A sprung lever drops into a notched cam and keeps a switch shaft in its closed, open or earthed position. Positions are right/up in mm from the lever's pivot.

- The pivot is a Ø9.95 stud with 5.2 mm between collar and clip.
- The cam turns about 40/−55, in the lever's plane. It is 5 mm thick with a rim radius of 32 mm. Its three notches are 4 mm deep and have a radius of 14 mm; the one in use faces left, level with the cam's centre.
- A tension spring pulls with 29 N when 50 mm long. Its fixed end is at 50/−105, and its other end hooks on a Ø5 pressed peg.
- In one place of three the lever also works a switch. The roller's tip is at −12/−32; it must be free at rest and pushed at least 1.5 mm to the left when the lever is out of its notch.
- 2000 operations, dry indoor air.
- 1800 a year.

The spring is weak, so the lever multiplies it. The peg sits 105 mm below the pivot and the nose only 55 mm below, which turns 29 N into 29 × 105/55 = 55 N on the cam.

The nose has a radius of 8 mm. That is smaller than the notch's 14 mm, so it rests on the bottom instead of jamming on the two corners. It stands 7 mm proud of the arm and leaves 3 mm between arm and rim.

To leave the notch the nose moves 4 mm. At the height of the roller the arm then moves 4 × 32/55 = 2.3 mm. About 0.2 mm of that is free play, so the switch gets the travel it needs.

The lever is flat, so it is laser cut. The stud leaves it 5.2 mm, and hot-rolled 5 mm plate can be thicker than that, so it is cut from cold-rolled 5 mm strip. Pivot and peg holes are reamed. C45 is chosen because it can be hardened: the nose rubs on the cam at every operation, and only that spot is treated. Blackening finishes it.

The model, in CadQuery:

```python
"""Locking lever. Its nose lies in the notched cam and keeps the switch shaft in position.

The origin is on the pivot; DETENT_AT (the pivot) and DETENT_PEG count from the cam's centre.
"""

import math
import cadquery as cq

LEVER_T = 5
PIN_D = 10
PEG_D = 5
DETENT_R = 32
DETENT_AT = (-40, 55)
DETENT_PEG = (-40, -50)


def polar(radius, angle, about=(0, 0)):
    return about[0] + radius * math.cos(math.radians(angle)), about[1] + radius * math.sin(math.radians(angle))


def bearing(a, b):
    """Direction from a to b."""
    return math.degrees(math.atan2(b[1] - a[1], b[0] - a[0]))


def less(a, b):
    return a[0] - b[0], a[1] - b[1]


DETENT_NOSE = less((-DETENT_R - 4, 0), DETENT_AT)


def disc(point, d):
    return cq.Workplane("XY").moveTo(*point).circle(d / 2).extrude(LEVER_T)


def arm(a, ra, b, rb):
    """Two round ends and the tangents between them."""
    way, lean = bearing(a, b), math.degrees(math.acos((ra - rb) / math.dist(a, b)))
    return (
        cq.Workplane("XY")
        .moveTo(*polar(ra, way + lean, a))
        .threePointArc(polar(ra, way + 180, a), polar(ra, way - lean, a))
        .lineTo(*polar(rb, way - lean, b))
        .threePointArc(polar(rb, way, b), polar(rb, way + lean, b))
        .close()
        .extrude(LEVER_T)
    )


knee, peg = less((-DETENT_R - 12, 0), DETENT_AT), less(DETENT_PEG, DETENT_AT)
lever = (
    arm((0, 0), 10, knee, 9)
    .union(arm(knee, 9, peg, 7))
    .union(disc(DETENT_NOSE, 16))
    .cut(disc((0, 0), PIN_D))
    .cut(disc(peg, PEG_D))
)

result = lever
```
